Lower body cover of a hospital delivery robot; it carries the sensors and is wiped daily. 300 a year.

Datum: floor, robot's centre; x forward, y left, z up.

- Eight M4 points under its top, z 229: (±341, ±100), (±162, ±216).
- Casters sweep radius 87 about (±282, ±155), wheels to z 100. Drive wheels reach y ±222.
- Under each end: a flat panel, x ±364.5 to ±367.5, its top edge at z 124.5, out to y ±165.
- Top: scanner heads, 62 diameter, at (314, 188), (−314, −188); middle open, 570 x 320.
- Each end: M30 camera, y 0, z 150; 22.5 stop-button hole, z 169, y −148 front, 148 rear.
- 16 mm sonars: pairs 26 apart at x ±202, z 191 on both sides and y ±92, z 153 at the rear; singles at y ±105, z 150 in front.
- Rear M12 fittings: y 0, z 196; y −128, −156, −184, z 212.
- Left: switch window 92 x 34, x −279, z 197.
- Sides: air openings 20 high, 301 wide above, 263 below, z 209.
- Within 800 x 540.

A seamless cover of this size, at 300 a year, suits thermoforming: one hollow tool, 6 mm ABS sheet, then routing and drilling for the openings. The tool is 140 mm deep and has 1.9 times the area of its mouth, so the sheet draws down to about 3 mm on average, and thinner at the top corners. The hollow tool shapes the outside, which is the face that is seen and wiped.

The shell is 740 x 488 mm at its foot, with 40 mm corners. Its walls lean in by 1.5° to leave the tool, and the top edge has a 6 mm radius that a cloth can follow.

The lower edge hangs at z 92 along the sides and z 125 at the ends. At the corners it rises to z 143, above the casters, so they swing free.

ABS grows with heat: over the 682 mm between the end screws, 20 °C adds about 1.2 mm, or 0.6 mm at each. The M4 holes are 5.8 mm, which leaves 0.9 mm all round. Vents are routed square to the robot's middle plane.

The part in CadQuery (millimetres):

```python
"""Lower shell."""

import math
import cadquery as cq

WALL, EDGE_R, COVER_HOLE = 3, 6, 5.8  # thermoformed covers; their M4 holes leave room to set them, and for heat
SIDES = (1, -1)  # left, right
CORNERS = [(1, 1), (1, -1), (-1, 1), (-1, -1)]


def four(x, y):
    return [(sx * x, sy * y) for sx, sy in CORNERS]


BASE_L, BASE_W, BASE_R, BASE_DRAFT = 740, 488, 40, 1.5
SKIRT_Z, END_Z, ARCH_Z, LEDGE_Z = 92, 125, 143, 232
SKIRT_X, END_Y = (205, 250), (166, 203)  # where the lower edge leaves its level, and where it reaches the arch
LEDGE_OPENING = (572, 320, 30)
LEDGE_SCREWS = four(341, 100) + four(162, 216)
SONAR_D, SONAR_PITCH = 16, 26
END_SONAR, SIDE_SONAR = (92, 153), (202, 191)  # along the wall, height
SAFETY_SONAR = (105, 150)  # the front pair looks along the floor, under the scan plane
CAMERA_Z, CAMERA_HOLE = 150, 30.5
STOP_AT, STOP_HOLE = (148, 169), 22.5  # IEC 60947-5-1 panel hole, 22.3 +0.4
BUTTONS_AT, BUTTON_HOLE = [(0, 196), (-128, 212), (-156, 212), (-184, 212)], 12.2  # power, resume, brake release, status lamp
VENT_Z, VENT_TOP, VENT_BOTTOM, VENT_H, VENT_LAP = 209, 336, 270, 34, 7
SCANNERS = [(314, 188), (-314, -188)]
SCANNER_HOLE = 64
SWITCH_X = -279
SWITCH_Z = 197
SWITCH_WINDOW = (92, 34, 6)


def lean(height, draft):
    return height * math.tan(math.radians(draft))


def inset(size, by):
    """A rounded rectangle (length, width, radius) moved in all round."""
    return (size[0] - 2 * by, size[1] - 2 * by, size[2] - by)


def rounded(length, width, radius):
    return cq.Sketch().rect(length, width).vertices().fillet(radius)


def tub(size, rim, top, draft, edge):
    """A drafted block with a rounded rectangle at its rim and a rounded edge at its closed end."""
    return (
        cq.Workplane("XY", origin=(0, 0, rim))
        .placeSketch(rounded(*size))
        .extrude(top - rim, taper=draft)
        .faces(">Z")
        .edges()
        .fillet(edge)
    )


def formed(size, rim, top, draft, edge=EDGE_R, wall=WALL):
    """An open shell of even wall."""
    return tub(size, rim, top, draft, edge).cut(tub(inset(size, wall), rim, top - wall, draft, edge - wall))


def on_wall(turn, along, z):
    """A place on the lower shell's outside, Z outward; turn is 0 at the front, 90 on the left, 180 at the rear."""
    reach = (BASE_W if turn % 180 else BASE_L) / 2 - lean(z - SKIRT_Z, BASE_DRAFT)
    return (
        cq.Location((0, 0, 0), (0, 0, 1), turn)
        * cq.Location((reach, along, z), (0, 1, 0), -BASE_DRAFT)
        * cq.Location(cq.Plane.named("YZ"))
    )


SONARS = [on_wall(turn, s * along, z) for turn, (along, z) in ((90, SIDE_SONAR), (180, END_SONAR), (270, SIDE_SONAR)) for s in (-1, 1)]
SAFETY_SONARS = [on_wall(0, s * SAFETY_SONAR[0], SAFETY_SONAR[1]) for s in SIDES]
CAMERAS = [on_wall(turn, 0, CAMERA_Z) for turn in (0, 180)]
STOPS = [on_wall(turn, -STOP_AT[0], STOP_AT[1]) for turn in (0, 180)]
BUTTONS = [on_wall(180, -y, z) for y, z in BUTTONS_AT]
VENTS = [on_wall(turn, 0, VENT_Z) for turn in (90, 270)]


def vent_outline(lap):
    slope = (VENT_TOP - VENT_BOTTOM) / 2 / VENT_H
    top, bottom, high = VENT_TOP / 2 - lap * (1.5 + slope), VENT_BOTTOM / 2 - lap * (1.5 - slope), VENT_H / 2 - lap
    return (
        cq.Sketch()
        .polygon([(-bottom, -high), (bottom, -high), (top, high), (-top, high), (-bottom, -high)])
        .vertices()
        .fillet(5)
    )


def wall_holes():
    """The round holes in the lower shell's walls: places and diameter."""
    barrels = [place * cq.Location((s * SONAR_PITCH / 2, 0, 0)) for place in SONARS for s in SIDES]
    return [(barrels + SAFETY_SONARS, SONAR_D), (CAMERAS, CAMERA_HOLE), (STOPS, STOP_HOLE), (BUTTONS, BUTTON_HOLE)]


skirts = cq.Workplane("XY", origin=(0, 0, ARCH_Z)).box(BASE_L + 2, BASE_W + 2, LEDGE_Z, centered=(True, True, False))
for plane, (low, high), z in (("XZ", SKIRT_X, SKIRT_Z), ("YZ", END_Y, END_Z)):
    skirts = skirts.union(
        cq.Workplane(plane)
        .polyline([(-low, z), (low, z), (high, ARCH_Z), (-high, ARCH_Z)])
        .close()
        .extrude(BASE_L / 2 + 1, both=True)
    )

shell = (
    formed((BASE_L, BASE_W, BASE_R), SKIRT_Z, LEDGE_Z, BASE_DRAFT)
    .intersect(skirts)
    .copyWorkplane(cq.Workplane("XY", origin=(0, 0, LEDGE_Z)))
    .placeSketch(rounded(*LEDGE_OPENING))
    .cutBlind(-WALL)
    .pushPoints(SCANNERS)
    .circle(SCANNER_HOLE / 2)
    .cutBlind(-WALL)
    .pushPoints(LEDGE_SCREWS)
    .circle(COVER_HOLE / 2)
    .cutBlind(-WALL)
)
for places, d in wall_holes():
    shell = shell.cut(cq.Workplane("XY").pushPoints(places).cylinder(3 * WALL, d / 2))
for place in VENTS:  # routed square to the middle plane
    square = cq.Plane(place * cq.Location((0, 0, 0), (1, 0, 0), BASE_DRAFT))
    shell = shell.cut(cq.Workplane(square).placeSketch(vent_outline(VENT_LAP)).extrude(1.5 * WALL, both=True))
shell = shell.cut(
    cq.Workplane("XZ", origin=(SWITCH_X, BASE_W / 2, SWITCH_Z))
    .placeSketch(rounded(*SWITCH_WINDOW))
    .extrude(3 * WALL)
)

result = shell
```
